This is the last gear of a toy robot's foot drive and also one half of its slip clutch. It drives the axle through a disc, and slips on it when a child holds the wheel.

Datum is the disc's flat face. Six dogs stand 0.55 mm out of it at 4.8 mm radius, each 1.8 mm long and 1.4 mm wide at the tip, with 45° flanks. A spring, 4.4 mm across, presses the gear on them with 6 to 8 N. The axle is 3.0 mm here.

The driving pinion has 12 teeth, module 0.5, profile shift +0.25, at 11 mm centres. Its teeth run from 0.1 to 3.6 mm from the datum, and there another gear begins. The housing is 17.4 mm across. The stage should reduce 2.67:1.

Slip comes at 0.05 N m; normal speed is 150 rpm. Each robot has two, so 200,000 a year.

The ratio and the centres fix 32 teeth, shifted by −0.25 to match the pinion. The tip diameter is then 16.75 mm, which clears the housing by 0.3 mm.

At slip the tooth carries 50 N mm / 8 mm = 6.3 N. With a width of 2.7 mm and a form factor of 0.3 the root sees 6.3 / (2.7 × 0.5 × 0.3) = 16 MPa, low for acetal. Acetal also slides well on the axle, in a 3.1 mm bore, and, greased, on the dogs. Teeth and grooves come out of one mould.

The six grooves have the same 45° flanks, but are 0.2 mm narrower at the floor and 0.6 mm deep. The dogs therefore rest on their flanks before they reach the floor, and the gear stands 0.05 mm off the disc. That keeps the clutch free of backlash until wear has closed this gap. On the spring's side a ring sunk 0.3 mm takes the gate's mark, outside the spring.

CAD program (FreeCAD, mm):

```python
"""Axle gear. At the clutch's 0.05 N m its teeth carry 6 N, which is 16 MPa at their roots.
Z = 0 is the face on the spring's side; the datum, the disc's flat face, lies at Z = 2.75."""

import math
import FreeCAD as App
import Part
from FreeCAD import Vector

LINK_PLAY = 0.1
LEAD_IN = 0.3
AXLE_SEAT_D = 3
AXLE_GEAR_W = 2.7
DOGS = 6
DOG_AT = 4.8
DOG_LONG = 1.8
DOG_W = 1.4
DOG_HIGH = 0.5
DOG_FLANK = 45
MODULE = 0.5
SHIFT = 0.25
BACKLASH = 0.08
GEAR_TEETH = 32
WEB_SUNK = 0.3
WEB_DS = (8.2, 12.6)


def cone(d, z0, z1, draft):
    """A round boss or hole, d across at z0, that widens by its draft toward z1."""
    long = abs(z1 - z0)
    far = d / 2 + long * math.tan(math.radians(draft))
    return Part.makeCone(d / 2, far, long, Vector(0, 0, z0), Vector(0, 0, z1 - z0))


def lead_in(d, mouth, toward, size=LEAD_IN):
    """The chamfer at the mouth of a hole that runs toward that height."""
    way = math.copysign(1, toward - mouth)
    return cone(d - 0.4, mouth + way * (size + 0.2), mouth - way * 0.05, 45)


def gear_outline(teeth, shift):
    """Involute teeth of 20 degrees, the first on +X."""
    pitch, angle = MODULE * teeth / 2, math.radians(20)
    base, root, tip = pitch * math.cos(angle), pitch - MODULE * (1.25 - shift), pitch + MODULE * (1 + shift)

    def involute(r):
        a = math.acos(min(base / r, 1))
        return math.tan(a) - a

    def half(r):
        thick = MODULE * (math.pi / 2 + 2 * shift * math.tan(angle)) - BACKLASH / 2
        return thick / (2 * pitch) + involute(pitch) - involute(r)

    def at(r, way, turn):
        a = turn + way * half(r)
        return Vector(r * math.cos(a), r * math.sin(a), 0)

    start = max(base, root)
    middle_r = (start + tip) / 2
    edges = []
    for k in range(teeth):
        middle = math.tau * k / teeth
        edges += [
            Part.LineSegment(at(root, -1, middle), at(start, -1, middle)).toShape(),
            Part.Arc(at(start, -1, middle), at(middle_r, -1, middle), at(tip, -1, middle)).toShape(),
            Part.LineSegment(at(tip, -1, middle), at(tip, 1, middle)).toShape(),
            Part.Arc(at(tip, 1, middle), at(middle_r, 1, middle), at(start, 1, middle)).toShape(),
            Part.LineSegment(at(start, 1, middle), at(root, 1, middle)).toShape(),
            Part.LineSegment(at(root, 1, middle), at(root, -1, middle + math.tau / teeth)).toShape(),
        ]
    return Part.Face(Part.Wire(edges))


def through_hole(d, long):
    """The bore of a hub, chamfered at both ends."""
    return Part.makeCylinder(d / 2, long).multiFuse([lead_in(d, 0, long), lead_in(d, long, 0)])


def sunk_web(floor, out):
    """A ring sunk in a gear's face, so that the gate's mark clears the next gear."""
    return cone(WEB_DS[1], floor, out, 10).cut(cone(WEB_DS[0], floor, out, -10))


def dogs(long, wide, tip, root):
    grow = (root - tip) * math.tan(math.radians(90 - DOG_FLANK))
    x0, x1, y = DOG_AT - long / 2, DOG_AT + long / 2, wide / 2
    # a wedge tapers along Y, so it is turned upright
    dog = Part.makeWedge(x0, tip, -y, -y - grow, x0 - grow, x1, root, y, y + grow, x1 + grow)
    dog = dog.rotated(Vector(0, 0, 0), Vector(1, 0, 0), 90)
    return [dog.rotated(Vector(0, 0, 0), Vector(0, 0, 1), 360 * k / DOGS) for k in range(DOGS)]


gear = gear_outline(GEAR_TEETH, -SHIFT).extrude(Vector(0, 0, AXLE_GEAR_W))
gear = gear.cut(sunk_web(WEB_SUNK, -0.1))
gear = gear.cut(through_hole(AXLE_SEAT_D + LINK_PLAY, AXLE_GEAR_W))
gear = gear.cut(dogs(DOG_LONG + 0.2, DOG_W - 0.2, AXLE_GEAR_W - DOG_HIGH - 0.1, AXLE_GEAR_W + 0.1))  # the dogs bear on their flanks

result = gear
Part.show(result)
```
